A robot arm stands on a square steel column, and each end of the column needs a plate. One design should serve both ends; that makes 1,000 a year.

The column is a tube, 180 square outside, with a 6 mm wall and 12 mm outer corners. Column and plates should look like one piece, without a step. The upper plate takes the arm's foot: four M12 screws on a 146 square, which reach 13 mm in, and two 8 mm press-fit dowels at (78, 50) and (-78, -35) from the centre. The lower plate is held by four M12 screws on the same square, from inside a cabinet, where no one can reach a nut within the column.

The arm tips the column with up to 1,150 N m. It stands indoors.

No nut can be held inside the column, so the plate itself carries the threads. 15 mm of S235 takes all 13 mm of the screws. If the arm tips over a corner, one screw pulls 1,150 / 0.206 = 5.6 kN, which M12 bears easily. The threads lie 5 mm inside the tube's wall, so the pull has a short way into it and the plate hardly bends.

I laser cut the outline to match the tube, 180 square with 12 mm corners. A 5 mm bevel round the edge that meets the tube holds the weld below the surface, so it can be ground flush without losing its strength.

A 110 mm window in the middle takes out 1.1 kg where nothing is carried. The dowel holes are drilled and reamed only after the plate is welded to the tube: the weld starts 3 mm from their edge, and its heat would pull them out of size and place. Reaming alone would mend the size but not the place, as a reamer follows the hole it finds. The two places aren't symmetrical, so the foot fits one way only.

The part in CadQuery (millimetres):

```python
"""Riser plate."""

import cadquery as cq

DOWEL_GRIP = 0.03
RISER = 180
RISER_CORNER = 12
RISER_PLATE = 15
RISER_HOLE = 110
WELD_BEVEL = 5
FOOT_BOLTS = 146
FOOT_DOWELS = [(78, 50), (-78, -35)]  # the foot fits one way only

result = (
    cq.Workplane("XY")
    .box(RISER, RISER, RISER_PLATE, centered=(True, True, False))
    .edges("|Z")
    .fillet(RISER_CORNER)
    .faces("<Z")
    .edges()
    .chamfer(WELD_BEVEL)  # the groove that the weld fills
    .faces(">Z")
    .workplane(origin=(0, 0, RISER_PLATE))
    .hole(RISER_HOLE)
    .rarray(FOOT_BOLTS, FOOT_BOLTS, 2, 2)
    .hole(12)
    .pushPoints(FOOT_DOWELS)
    .hole(8 - DOWEL_GRIP)
)
```
